Job: hang the upper eye of a suspension damper from the underside of a robot's side frame.

The frame's flange is 3 mm sheet with two 6.6 mm holes, 42 mm apart along the direction of travel, midway over the damper. The eye's centre lies 13 mm below the flange. The eye is 15 mm in diameter, 12 mm wide, with an 8 mm bore across the robot. Its pin has 30 mm between head and clip. The damper's threaded barrel, 22 mm in diameter, starts 13 mm below the eye's centre and must stay free.

In use the damper swings up to 3 degrees each way, along the direction of travel. Its spring pushes up with 70 to 350 N; allow 1 kN either way for damping. Indoor use, some floor dirt. Quantity: 1000 a year.

A solid block with a pocket does this in one piece. It is milled from 6061-T6 flat bar in three set-ups.

The pin sets the width of 30 mm. The pocket is 12.2 mm wide, so the eye has 0.2 mm of play and each cheek is 8.9 mm thick. Spring and damping together push up with 350 + 1000 = 1350 N, so the pin presses with 1350/(8 x 17.8) = 9.5 MPa, which is little for 6061-T6. Along the direction of swing the pocket is 25 mm long, 5 mm more than the eye at either end.

The block is 22 mm high. That puts 5 mm of metal under the pin's bore and stops 4 mm above the barrel. A 3 mm roof closes the pocket against the flange.

Two M6 threads, 12 mm deep, stand in the solid ends beyond the pocket, which gives the block its length of 56 mm. The spring pushes the block against the flange, so the screws work only when the damper pulls.

The model, in CadQuery:

```python
"""Damper mount."""

from math import radians, tan
import cadquery as cq

CORE, CORE_RUN_OUT = {4: 3.3, 5: 4.2, 6: 5, 8: 6.8}, 4  # core holes by thread, and how far they reach past it
SHELL_TOP = 226
SHELL_WALL = 3
ROOF_T = 5
ROOF_TOP = SHELL_TOP - SHELL_WALL
ROOF_Z = ROOF_TOP - ROOF_T
FRAME_T = 3
FLANGE_Z = ROOF_Z - FRAME_T
UPPER_EYE_Z = 202
EYE_W = 12
EYE_PIN = 8
EYE_POCKET = (EYE_W + 0.2, 25, 4.5)
MOUNT, MOUNT_FLOOR, MOUNT_SCREWS, MOUNT_THREAD = (30, 56, 22), 3, 42, 12
LEAD_IN = 0.5


def drilled_hole(d, thread):
    """A blind tapped hole down from z = 0: the thread, the core hole beyond it and the drill's point."""
    core, depth = CORE[d] / 2, thread + CORE_RUN_OUT
    return (
        cq.Workplane("XZ")
        .polyline([(0, 0), (d / 2, 0), (d / 2, -thread), (core, -thread), (core, -depth), (0, -depth - core * tan(radians(20)))])
        .close()
        .revolve(360, (0, 0), (0, 1))
    )


pocket = (
    cq.Workplane("XY")
    .workplane(offset=-MOUNT_FLOOR)
    .rect(*EYE_POCKET[:2])
    .extrude(-MOUNT[2])
    .edges("|Z")
    .fillet(EYE_POCKET[2])
)
pin = (
    cq.Workplane("YZ", origin=(0, 0, UPPER_EYE_Z - FLANGE_Z))
    .circle(EYE_PIN / 2)
    .extrude(MOUNT[0] / 2, both=True)
)
pocket_mouth = cq.selectors.BoxSelector(
    (-EYE_POCKET[0] / 2 - 1, -EYE_POCKET[1] / 2 - 1, -MOUNT[2] - 1),
    (EYE_POCKET[0] / 2 + 1, EYE_POCKET[1] / 2 + 1, -MOUNT[2] + 1),
)

mount = (
    cq.Workplane("XY")
    .rect(*MOUNT[:2])
    .extrude(-MOUNT[2])
    .edges("|Z")
    .fillet(3)
    .cut(pocket)
    .cut(pin)
)
mount = mount.faces(">X").edges("%CIRCLE").chamfer(LEAD_IN)
mount = mount.faces("<Z").edges(pocket_mouth).chamfer(LEAD_IN)

screw_hole = drilled_hole(6, MOUNT_THREAD)
for y in (-MOUNT_SCREWS / 2, MOUNT_SCREWS / 2):
    mount = mount.cut(screw_hole.translate((0, y, 0)))

result = mount
```
